- Weight under the keel of an underwater vehicle. It keeps the vehicle upright and trims it for the water.
- Each should weigh 0.4 kg in water: two come off when the vehicle goes from sea to fresh water, which lifts it 0.8 kg less.
- Mates with an aluminium keel rail, 16 mm wide and 5 mm thick, with M4 threads through it every 38 mm along its middle. The rail is anodised and carries a zinc anode.
- Blocks may stand as close as 76 mm, centre to centre.
- The crew takes them off and puts them on with a hex key, often with wet hands.
- It moves through the water at up to 2 m/s, so nothing should stick out.
- Sea water, to 100 m.
- Three a vehicle, 60 a year.

Lead would be smaller, but it dents and needs a coat where hands touch it. Stainless 316 goes bare into the sea. The aluminium rail would corrode against it, so the rail's zinc anode has to be kept in good order. Flat bar is not stocked at 36 x 22 mm, so each block is sawn off a bar of 40 x 25 mm, milled to size, drilled, and rounded and chamfered on the mill.

The size follows from the weight. A block of 74 x 36 x 22 mm, less its holes and rounded edges, is 57 cm³. That is 0.46 kg in air and 0.40 kg in water. The length of 74 mm leaves 2 mm between blocks that stand 76 apart.

Two 4.5 mm holes, 38 mm apart, match the rail's threads. They are countersunk so that the M4 heads lie 1.5 mm below the surface. The two long lower edges are rounded to 4 mm, for the hands. They lie along the flow, so they change little there. Sawn stainless cuts wet hands, so all other outer edges are chamfered by 0.5 mm, which takes off less than 1 g.

CAD program (CadQuery, mm):

```python
"""Ballast block, drawn upside down: the face at Z = 0 lies against the rail, and the rounded lower edges are on top."""

import cadquery as cq

M4_HEAD = 8.96
WEIGHT_L = 74
WEIGHT_EDGE_R = 4
WEIGHT_HOLE_PITCH = 38
BALLAST_W, BALLAST_T, BALLAST_SUNK = 36, 22, 1.5
BALLAST_EDGE = 0.5  # chamfer on all edges that are not rounded, for wet hands

block = (
    cq.Workplane("XY")
    .box(WEIGHT_L, BALLAST_W, BALLAST_T, centered=(True, True, False))
    .edges("|X and >Z")
    .fillet(WEIGHT_EDGE_R)
    .edges("<X or >X or <Z")  # the outlines of the two ends, and the lower edges
    .chamfer(BALLAST_EDGE)
)

result = (
    block.faces(">Z")
    .workplane(origin=(0, 0, BALLAST_T))
    .pushPoints([(way * WEIGHT_HOLE_PITCH / 2, 0) for way in (-1, 1)])
    .cskHole(4.5, M4_HEAD + 2 * BALLAST_SUNK, 90)
)
```
